Each helicopter rotor has two folding links that stop its swashplate rings from turning out of step. This part is the short lever between a lug and an eye bolt.

- Datum: the lug's pin axis. The eye bolt's pin is parallel to it, 36 mm away.
- Both pins are 6 mm in diameter and 20 mm long, and must stay fast in this part.
- Lug and eye are each 9 mm wide and turn on the pins. The lug is up to 14 mm high and reaches 6 mm past its pin; the eye's radius is 7 mm.
- The eye bolt's 6 mm shank stands square to the lever in mid-position.
- Swing: ±30° at the lug, ±35° at the eye.
- Load: 100 N sideways, up to 68 mm from the lever along the eye bolt.
- Outdoors, turning at 1,190 rpm in half the cases. Make 120 a year.

With a fork at each end, both pins are held on two sides and the link resists twisting. The lever is milled from 7075 plate, light enough to spin with the rotor.

Each slot is 9.3 mm wide, leaving 0.15 mm beside the 9 mm lug and eye. The slots go right through the 12 mm height and are open at the ends, so lug and shank can swing. They run 11.5 mm past the pins. At 30° of swing the lug's far corner reaches 8.7 mm, so it clears the slot's rounded corners too. A 13 mm web remains between the slots.

The side load twists the lever by 100 x 0.068 = 6.8 N m. The cheeks, 5.35 mm thick and 14.65 mm apart, take that as 464 N each, only 14 MPa under the pins. The holes are reamed in line to 5.98 mm, which grips the pins.

CAD program (FreeCAD, mm):

```python
"""Scissor arm."""

import FreeCAD as App
import Part
from FreeCAD import Vector

ARM_LONG = 36
ARM_H = 14
ARM_W = 20
ARM_SLOT = 9.3
PIN = 6
Y = Vector(0, 1, 0)


def rounded_box(x, length, width, height, radius):
    """A box centred on (x, 0, 0), with its upright edges rounded."""
    box = Part.makeBox(length, width, height, Vector(x - length / 2, -width / 2, -height / 2))
    upright = [e for e in box.Edges if e.BoundBox.ZLength > height / 2]
    return box.makeFillet(radius, upright)


def drill(shape, places, z, d, depth):
    """Holes that go down from each place, against z."""
    return shape.cut([Part.makeCylinder(d / 2, depth, p, z * -1) for p in places])


part = rounded_box(ARM_LONG / 2, ARM_LONG + 12, ARM_W, ARM_H - 2, 2)
part = part.cut([rounded_box(x, 35, ARM_SLOT, ARM_H, 3.4) for x in (-6, ARM_LONG + 6)])
part = drill(part, [Vector(x, ARM_W / 2, 0) for x in (0, ARM_LONG)], Y, PIN - 0.02, ARM_W)

result = part.removeSplitter()
Part.show(result)
```
